A drone's frame is two laminate plates, 46 mm apart inside. The landing legs hang from M4 screws that run through both plates, and without support between them tightening the screws would bow the plates together. I need the piece that goes between, one for each pair of screws.

Datum is midway between the two screws, which stand 26 mm apart, one inboard and one outboard. A frame wall stands 23 mm outboard of the datum. Each screw pulls about 2 kN when tightened, and a hard landing adds 600 N to one of them. The piece should also keep the screws upright during assembly. Mass counts, as this flies. 400 a year.

One block serves both screws, since two loose sleeves could lean and would be fiddly to place. It is 46 mm high to match the plates' gap, 36 mm long and 10 mm thick, which leaves 5 mm to the frame wall.

The screws run the full height in 4.5 mm holes, with at least 2.75 mm of metal round them. Between them a window of 14 x 32 mm saves weight where little load passes. Beside the window each screw's column has about 94 mm². One tightened screw and the landing load make 2.6 kN, so the stress is 28 N/mm², low for 6061-T6.

Milling gives the two end faces flat and parallel, so the plates stay at one distance. The closed bands above and below the window tie both columns together and spread the load over the laminate.

CAD program (FreeCAD, mm):

```python
"""Leg rib."""

import FreeCAD as App
import Part
from FreeCAD import Vector

FRAME_GAP = 46
BRACKET_SCREWS = [(x, y) for x in (13, -13) for y in (25, -25)]
LEG_RIB = (36, 10)
CLEAR = {2: 2.4, 2.5: 2.9, 3: 3.4, 4: 4.5, 5: 5.5}
UP = Vector(0, 0, 1)


def bore(points, way, d, depth):
    """Flat-bottomed holes that start at the points and run along way."""
    return [Part.makeCylinder(d / 2, depth, Vector(*p), way) for p in points]


def block(x, y, z):
    """A box between the limits given."""
    return Part.makeBox(x[1] - x[0], y[1] - y[0], z[1] - z[0], Vector(x[0], y[0], z[0]))


def both(half):
    return (-half, half)


def slot(length, width, y, z):
    """An upright slot profile, square to Y and centred at height z."""
    r = width / 2
    low, high = z - length / 2 + r, z + length / 2 - r
    return Part.Face(Part.Wire([
        Part.LineSegment(Vector(r, y, low), Vector(r, y, high)).toShape(),
        Part.Arc(Vector(r, y, high), Vector(0, y, high + r), Vector(-r, y, high)).toShape(),
        Part.LineSegment(Vector(-r, y, high), Vector(-r, y, low)).toShape(),
        Part.Arc(Vector(-r, y, low), Vector(0, y, low - r), Vector(r, y, low)).toShape(),
    ]))


rib = block(both(LEG_RIB[0] / 2), both(LEG_RIB[1] / 2), (0, FRAME_GAP))
rib = rib.cut(bore([(x, 0, 0) for x in both(BRACKET_SCREWS[0][0])], UP, CLEAR[4], FRAME_GAP))
window = slot(FRAME_GAP - 14, 14, -LEG_RIB[1], FRAME_GAP / 2)
rib = rib.cut(window.extrude(Vector(0, 2 * LEG_RIB[1], 0)))

result = rib
Part.show(result)
```
